Inside the forearm of a desktop robot arm, a rod keeps the hand level by linking two 6 mm pins that stay 160 mm apart, with a pull of up to 31 N; 300 are wanted a year. Each pin has a flanged ball bearing (10 mm outside, 3 mm wide, flange 11.2 × 0.6 mm) whose flange seats 5 mm off the plate that holds the pin, and the rod must not touch that plate. Taking X from the upper pin to the lower and Y towards the arm's back, two hexagonal spacers, 5.4 mm over corners, come to X 80.7, Y −1.9 and X 150, Y 2.3 when the forearm points down, and when it is level the arm's back lies at Y 7.5 above X 23, rising to Y 13 above X 117.

A straight bar between the pins would run into both spacers, so the rod bows towards the arm's back and passes over them. A hollow of 3.3 mm radius at X 150, Y 2.3 clears the second spacer by 0.6 mm at its corners. The bow's crest is at Y 11.5, and the slope up to it follows the rising back of the arm.

The bar stays about 6 mm wide. At the hollow its middle lies 8.5 mm off the line of pull, so it bends with 31 × 8.5 / 23 = 11 MPa, far below what 6061-T6 takes.

It is flat 4 mm plate, laser-cut, with the eyes drilled and reamed in a jig, because their 160 mm distance sets the hand's level. The 9.99 mm bores hold the bearings by a light press and leave a 1.5 mm wall in eyes of 13 mm. With 4 mm of thickness under the flange, 1 mm stays open to the pins' plates. The rod is anodised.

CAD program (build123d, mm):

```python
"""Front level rod."""

from math import acos, atan2, cos, degrees, hypot, radians, sin
from build123d import *

FORE_LENGTH = 160
SNUG = 0.01
CHAMFER = 0.3
LINK_T = 4
ROD_EYE_R = 6.5
BAR_W = 7
PIVOT_BEARING = (6, 10, 3, 11.2, 0.6)  # MF106
PIVOT_D = PIVOT_BEARING[1]
PIVOT_SEAT = PIVOT_D - SNUG
BOW_AT, BOW_R, BOW_NOTCH = (150.5, 5.5), 6, (150, 2.3, 3.3)  # the front rod clears the standoffs with the forearm right down


def toward(start, length, heading):
    return start[0] + length * cos(radians(heading)), start[1] + length * sin(radians(heading))


ORIGIN = (0, 0)


def tangent_normal(first, second):
    """Heading of the outward normal of the tangent from one node (x, y, r) to the next."""
    (x0, y0, r0), (x1, y1, r1) = (*first, 0)[:3], (*second, 0)[:3]
    return degrees(atan2(y1 - y0, x1 - x0) - acos((r0 - r1) / hypot(x1 - x0, y1 - y0)))


def wrapped(*nodes):
    """Sketch bounded by tangents and arcs round the nodes, counter-clockwise: (x, y) a corner, (x, y, r) a round, r < 0 a hollow."""
    nodes = [(*node, 0)[:3] for node in nodes]
    runs = []
    for first, second in zip(nodes, nodes[1:] + nodes[:1]):
        out = tangent_normal(first, second)
        runs.append((toward(first, first[2], out), toward(second, second[2], out), out))
    with BuildSketch() as sketch:
        with BuildLine():
            for (x, y, r), before, after in zip(nodes, runs[-1:] + runs, runs):
                if r:
                    sweep = (after[2] - before[2]) % 360 - (360 if r < 0 else 0)
                    ThreePointArc(before[1], toward((x, y), r, before[2] + sweep / 2), after[0])
                Line(after[0], after[1])
        make_face()
    return sketch.sketch


def mouths(builder, *diameters):
    """Rims of the fitting bores, which get a lead-in."""
    return builder.edges().filter_by(GeomType.CIRCLE).filter_by(lambda rim: any(abs(2 * rim.radius - d) < 0.001 for d in diameters) and rim.is_closed)


def rod_outline(length, bar):
    with BuildSketch() as sketch:
        add(bar)
        with Locations(ORIGIN, (length, 0)):
            Circle(ROD_EYE_R)
    return sketch.sketch


def front_rod_outline():
    half, (x, y, r) = BAR_W / 2 - 0.5, BOW_NOTCH
    return rod_outline(FORE_LENGTH, wrapped((0, 0, half), (x, y, -r), (FORE_LENGTH, 0, ROD_EYE_R - 0.5), (*BOW_AT, BOW_R)))


outline = front_rod_outline()
length = FORE_LENGTH

with BuildPart() as part:
    extrude(outline, LINK_T, dir=(0, 0, 1))
    with Locations(ORIGIN, (length, 0)):
        Hole(PIVOT_SEAT / 2)
    chamfer(mouths(part, PIVOT_SEAT), CHAMFER)

result = part.part
```
